- Lets bolts and studs be tightened through the hollow tubes of a welded steel frame without crushing them.
- The tube is 25.4 mm square with 1.5 mm walls, in mild steel. The bolt crosses it at right angles, through the middle of two opposite faces.
- Ten places take an M4 stud fixed in a sheet panel, which may stand 1 mm off its place. Eight take an M4 screw and four an M6 bolt. One part should serve all.
- Clamped pieces lie flat on the tube's faces, so nothing may stand proud.
- The M6 nut is 10 mm across flats and bears directly on this spot.
- Clamping force: up to 5 kN.
- The frame is powder-coated when complete.
- 1,320 a year, 22 in each frame.

One bore has to pass an M6 and forgive an M4 stud that stands 1 mm off. Tube of 9.525 mm outside with a 1.5 mm wall has a bore of 6.5 mm: 0.5 mm of play for the M6, and about 1.26 mm each way for the M4.

So the part is simply stock tube sawn to length. Turning would add cost to 1,320 pieces and improve nothing. S235 welds to the frame without trouble.

The length is 25.4 mm, the full width of the frame tube. Each sleeve goes through both walls, is welded at both ends and is dressed flush, so panels and plates lie flat.

The steel section is π/4 × (9.525² - 6.525²) = 38 mm². At 5 kN it carries 132 MPa, below the 235 MPa yield, even if the frame tube takes no share. The outside diameter nearly matches the M6 nut's 10 mm flats, so the nut presses on the sleeve and not on thin tube wall.

CAD program (build123d, mm):

```python
"""Large sleeve."""

from build123d import *

TUBE = 25.4
SLEEVE_D = 9.525
SLEEVE_WALL = 1.5
UP = (Align.CENTER, Align.CENTER, Align.MIN)
CUT = Mode.SUBTRACT


def rod(d, z0, z1, mode=Mode.ADD):
    """A round boss, or with CUT a bore, along z at the present locations."""
    with Locations((0, 0, min(z0, z1))):
        Cylinder(d / 2, abs(z1 - z0), align=UP, mode=mode)


with BuildPart() as sleeve:
    rod(SLEEVE_D, -TUBE / 2, TUBE / 2)
    rod(SLEEVE_D - 2 * SLEEVE_WALL, -TUBE / 2, TUBE / 2, CUT)

result = sleeve.part
```
